A small quadcopter has two crossed beams. This is the lower one, which carries two upright motors and the circuit boards. Measure from its centre, x along it.

- Motors at x ±62: four M2 screw holes on a 12 mm circle, at 45 degrees to x; the 4.8 mm clip on the shaft's end must be reachable through the beam.
- Boards: four M2 screws on a 25.5 mm square. The lowest board sits 4.7 mm above and needs cooling from below.
- Four uprights: tongues 6.7 x 1.5 mm, 1.2 mm tall, at x ±26, y ±10.75, along x.
- Four braces: the same tongues at x ±71, y ±9, at 45 degrees, nearing the centreline outward.
- An M1.4 screw with a 3.8 mm washer draws each tongue in from the far face.
- Load: 3.3 N up at each motor and up to 3.3 N more at each end through the braces.
- Low price; 300 a year.

Everything sits on one of this beam's two faces, so it can be a flat plate, routed from phenolic laminate, which is cheap. The tongues are 1.2 mm tall; a 1.5 mm plate leaves them 0.3 mm short of the far face, so the washers seat on the plate.

The slots are 6.9 x 1.7 mm, 0.2 mm of play each way. Their corners are relieved, because a round cutter leaves a radius that would foul the tongues.

The body is 27 mm wide past the uprights and narrows to a 5.2 mm neck 45 mm out. There the motor's 3.3 N acts on 17 mm and the braces' 3.3 N on 26 mm: 142 N mm on 1.95 mm³, or 73 MPa. The laminate breaks at some 100, so there is little to spare for a crash. Beyond the neck the pad widens round the motor and the brace slots.

A 17 mm square window under the boards lets air in and leaves a 6.8 mm strip on either side.

CAD program (FreeCAD, mm):

```python
"""Low beam."""

import math

import FreeCAD as App
import Part
from FreeCAD import Vector

PLATE = 1.5
REACH = 62  # centre to each motor
ARM = 2.6  # half the width of an arm
BAY = 20  # clear between the uprights
STACK = 25.5  # square pattern of the board stack
M2_CLEAR = 2.2
SLOT_L, SLOT_W = 6.9, 1.7  # 0.2 of play each way
RELIEF = 0.55  # corner reliefs for the 1 mm cutter
PAD = [(-12.5, ARM, 12), (-4.8, 7.5, 4), (2.6, 6.5, 4), (3.9, 11.2, 1.5), (7.3, 14.6, 2), (17.2, 4.7, 8)]
PAD_BORE, PAD_EYE, PAD_EYE_AT = 5, 4.5, 9.5
MOTOR_PCD, MOTOR_SLOT = 12, 0.6  # four M2 on a 12 mm circle
BRACE_AT = 9  # a brace's screw, outward from the motor and across
LOW_WAIST = [(14.6, 15.3, 3), (17.6, 13.6, 3), (30.5, 13.6, 5), (41.5, ARM, 9)]
LOW_VENT = 17  # cooling window under the speed controller
FOOT_AT = 26


def at(x, y, angle=0):
    """A place in the XY plane, turned about z."""
    return App.Placement(Vector(x, y, 0), App.Rotation(Vector(0, 0, 1), angle))


def placed(shape, placement):
    return shape.transformed(placement.toMatrix())


def plate(edges):
    """A plate with the closed outline given by its edges."""
    return Part.Face(Part.Wire(edges)).extrude(Vector(0, 0, PLATE))


def line(a, b):
    return Part.LineSegment(a, b).toShape()


def arc(a, b, c):
    return Part.Arc(a, b, c).toShape()


def rounded(corners):
    """A plate from a polygon of (x, y, radius) corners."""
    points = [Vector(x, y, 0) for x, y, _ in corners]
    arcs = []
    for i, (x, y, radius) in enumerate(corners):
        corner = points[i]
        before = (points[i - 1] - corner).normalize()
        after = (points[(i + 1) % len(points)] - corner).normalize()
        half = before.getAngle(after) / 2
        setback = radius / math.tan(half)
        middle = (before + after).normalize() * (radius / math.sin(half) - radius)
        arcs.append((corner + before * setback, corner + middle, corner + after * setback))
    edges = []
    for i, (start, middle, end) in enumerate(arcs):
        edges.append(arc(start, middle, end))
        edges.append(line(end, arcs[(i + 1) % len(arcs)][0]))
    return plate(edges)


def both_ways(quarter):
    """All the corners of an outline that is symmetric about x and y."""
    half = quarter + [(x, -y, r) for x, y, r in reversed(quarter)]
    return half + [(-x, -y, r) for x, y, r in half]


def slot():
    """The slot for a tongue, along x, with a relief in each corner."""
    x, y = SLOT_L / 2, SLOT_W / 2
    mid, inner, top = x - RELIEF, x - 2 * RELIEF, y + RELIEF
    return plate([
        arc(Vector(x, y, 0), Vector(mid, top, 0), Vector(inner, y, 0)),
        line(Vector(inner, y, 0), Vector(-inner, y, 0)),
        arc(Vector(-inner, y, 0), Vector(-mid, top, 0), Vector(-x, y, 0)),
        line(Vector(-x, y, 0), Vector(-x, -y, 0)),
        arc(Vector(-x, -y, 0), Vector(-mid, -top, 0), Vector(-inner, -y, 0)),
        line(Vector(-inner, -y, 0), Vector(inner, -y, 0)),
        arc(Vector(inner, -y, 0), Vector(mid, -top, 0), Vector(x, -y, 0)),
        line(Vector(x, -y, 0), Vector(x, y, 0)),
    ])


def motor_slot():
    """The slot for a motor screw, along x."""
    x, r = MOTOR_SLOT / 2, M2_CLEAR / 2
    return plate([
        line(Vector(-x, -r, 0), Vector(x, -r, 0)),
        arc(Vector(x, -r, 0), Vector(x + r, 0, 0), Vector(x, r, 0)),
        line(Vector(x, r, 0), Vector(-x, r, 0)),
        arc(Vector(-x, r, 0), Vector(-x - r, 0, 0), Vector(-x, -r, 0)),
    ])


def beam_plate(waist):
    """A beam along x with both its motor pads."""
    holes = [
        Part.makeCylinder(M2_CLEAR / 2, PLATE, Vector(x, y, 0))
        for x in (-STACK / 2, STACK / 2)
        for y in (-STACK / 2, STACK / 2)
    ]
    pad_holes = [
        Part.makeCylinder(PAD_BORE / 2, PLATE),
        Part.makeCylinder(PAD_EYE / 2, PLATE, Vector(PAD_EYE_AT, 0, 0)),
    ]
    for angle in (45, 135, 225, 315):
        pad_holes.append(placed(motor_slot(), at(0, 0, angle) * at((MOTOR_PCD - MOTOR_SLOT) / 2, 0)))
    for side in (1, -1):
        pad_holes.append(placed(slot(), at(BRACE_AT, side * BRACE_AT, -side * 45)))
    for angle in (0, 180):
        pad = at(0, 0, angle) * at(REACH, 0)
        holes += [placed(hole, pad) for hole in pad_holes]
    return rounded(both_ways(waist + [(REACH + a, b, r) for a, b, r in PAD])).cut(holes)


beam = beam_plate(LOW_WAIST)
openings = [rounded(both_ways([(LOW_VENT / 2, LOW_VENT / 2, 4)]))]
for x in (-FOOT_AT, FOOT_AT):
    for y in (-(BAY + PLATE) / 2, (BAY + PLATE) / 2):
        openings.append(placed(slot(), at(x, y)))

result = beam.cut(openings)
Part.show(result)
```
